In a welding robot's wrist, this gear turns the drive of a forearm shaft through a right angle at 1:1, with 1.9 N m at peak and up to 5,200 rpm, in oil. Along its axis from the point where the two gear axes cross, a lip seal for a 28 mm track fills 18 to 22 mm, two 25 × 37 × 7 ball bearings fill 22 to 36 mm, and a 1.2 mm snap ring for a 25 mm shaft holds them; the mating gear has 20 straight teeth of module 1.5. The drive shaft, 15 mm with two flats 13.9 mm apart, enters unseen from behind and ends at 19 mm, while an 8 mm shaft runs on through the middle at its own speed and needs an 8 × 16 × 4 seal carried in the toothed end; we need 1,000 a year.

Peak torque puts only 1.9 / 0.0135 = 141 N on the teeth, at their mean pitch radius of 13.5 mm, so wear decides the material, not strength. Both teeth and seal track must be hard over a tough core, which points to 16MnCr5: turned, drive socket broached, teeth milled, case-hardened over teeth and track, then ground on the track and the bearing seat.

The 28 mm track also makes the shoulder for the bearings at 22 mm. Their seat is 25.01 mm, so the inner rings are pressed on, and a 23.9 mm groove behind them takes the snap ring.

The drive socket is 15.04 mm with flats 14.04 mm apart. That leaves 0.14 mm across the shaft's flats, enough to slide together and then be filled with retaining compound. Its mouth flares to 16.5 mm, because nobody sees the shaft enter. At the toothed end a 16 mm counterbore, 4 mm deep, holds the small seal, so oil can't run back along the inner shaft.

The part in CadQuery (millimetres):

```python
"""A5 input gear."""

import math
import cadquery as cq

PRESS, SLIP, RUN = 0.01, 0.04, 0.1  # fits, on the diameter
FLAT_ROOM = SLIP + RUN  # across two milled faces in a slot or socket; on shafts, retaining compound fills it
EDGE = 0.3  # chamfer of the edges

MIDDLE_SHAFT_D, MIDDLE_SHAFT_FLATS = 15, 13.9
MITRE_TEETH, MITRE_MODULE, MITRE_ADDENDUM, MITRE_DEDENDUM, MITRE_BACKLASH = 20, 1.5, 1.1, 1.45, 0.04  # the backlash comes off each gear: 0.08 a mesh
MITRE_FACE = 12
MITRE_BACK = 17
A5_INPUT_TOP = 40
A5_INPUT_SEAT, SEAL_TRACK = 22, 28  # its bearings stand behind an oil seal, whose track is hardened and plunge-ground

# the half section as (radius, z), with its square outside edges broken
A5_INPUT_OUTER = [
    (13.3, MITRE_FACE),
    (15.577, 14.0493), (15.5939, 14.468),
    (13.2, MITRE_BACK), (13.2, 17.5),
    (SEAL_TRACK / 2 - EDGE, 17.5), (SEAL_TRACK / 2, 17.5 + EDGE),
    (SEAL_TRACK / 2, A5_INPUT_SEAT - EDGE), (SEAL_TRACK / 2 - EDGE, A5_INPUT_SEAT),
    ((25 + PRESS) / 2, A5_INPUT_SEAT), ((25 + PRESS) / 2, 36),
    (11.95, 36), (11.95, 37.3),
    (12.5, 37.3), (12.5, A5_INPUT_TOP - EDGE), (12.5 - EDGE, A5_INPUT_TOP),
]
A5_INPUT_INNER = [
    (8.25, A5_INPUT_TOP), (6.75, 37),
    (6.75, 16 + EDGE), (6.75 + EDGE, 16),
    (8, 16), (8, MITRE_FACE + EDGE), (8 + EDGE, MITRE_FACE),
]


def polar(radius, angle):
    return radius * math.cos(math.radians(angle)), radius * math.sin(math.radians(angle))


def socket(d, across, z0, z1):
    """A hole with two flats, which takes such a shaft."""
    base = cq.Workplane("XY", origin=(0, 0, z0))
    flats = base.box(across, 2 * d, z1 - z0, centered=(True, True, False))
    return base.circle(d / 2).extrude(z1 - z0).intersect(flats)


def tooth_angle(radius, teeth, module, backlash):
    """Half the angle that an involute tooth of 20 degrees spans at a radius, in degrees."""
    pitch_radius, pressure = teeth * module / 2, math.radians(20)
    roll = math.acos(min(pitch_radius * math.cos(pressure) / radius, 1))
    return math.degrees((math.pi * module / 2 - backlash) / (2 * pitch_radius) + math.tan(pressure) - pressure - math.tan(roll) + roll)


def mitre_gap():
    """The tooth gap that lies on +x, of a mitre gear with its apex at the origin."""
    cone = MITRE_TEETH * MITRE_MODULE / math.sqrt(2)
    teeth = MITRE_TEETH * math.sqrt(2)
    flank = [
        polar(cone + rise, 180 / teeth - tooth_angle(cone + rise, teeth, MITRE_MODULE, MITRE_BACKLASH))
        for rise in (-MITRE_DEDENDUM, 0, MITRE_ADDENDUM + 0.4)
    ]

    def section_at(scale):
        root, pitch, tip = [(x * scale, y * scale) for x, y in flank]
        plane = cq.Plane(origin=(0, 0, math.sqrt(2) * cone * scale), xDir=(1, 0, -1), normal=(1, 0, 1))
        return (
            cq.Workplane(plane)
            .moveTo(*root)
            .threePointArc(pitch, tip)
            .lineTo(tip[0], -tip[1])
            .threePointArc((pitch[0], -pitch[1]), (root[0], -root[1]))
            .close()
            .val()
        )

    return cq.Solid.makeLoft([section_at(0.7), section_at(1.1)], True)


blank = (
    cq.Workplane("XZ")
    .polyline(A5_INPUT_OUTER + A5_INPUT_INNER)
    .close()
    .revolve(360, (0, 0, 0), (0, 1, 0))
    .rotate((0, 0, 0), (0, 0, 1), 180 / MITRE_TEETH)
)

gap = mitre_gap()
gaps = cq.Workplane("XY").polarArray(0, 0, 360, MITRE_TEETH).eachpoint(lambda loc: gap.moved(loc))

result = blank.cut(gaps).cut(
    socket(MIDDLE_SHAFT_D + SLIP, MIDDLE_SHAFT_FLATS + FLAT_ROOM, MITRE_FACE, A5_INPUT_TOP)
)
```
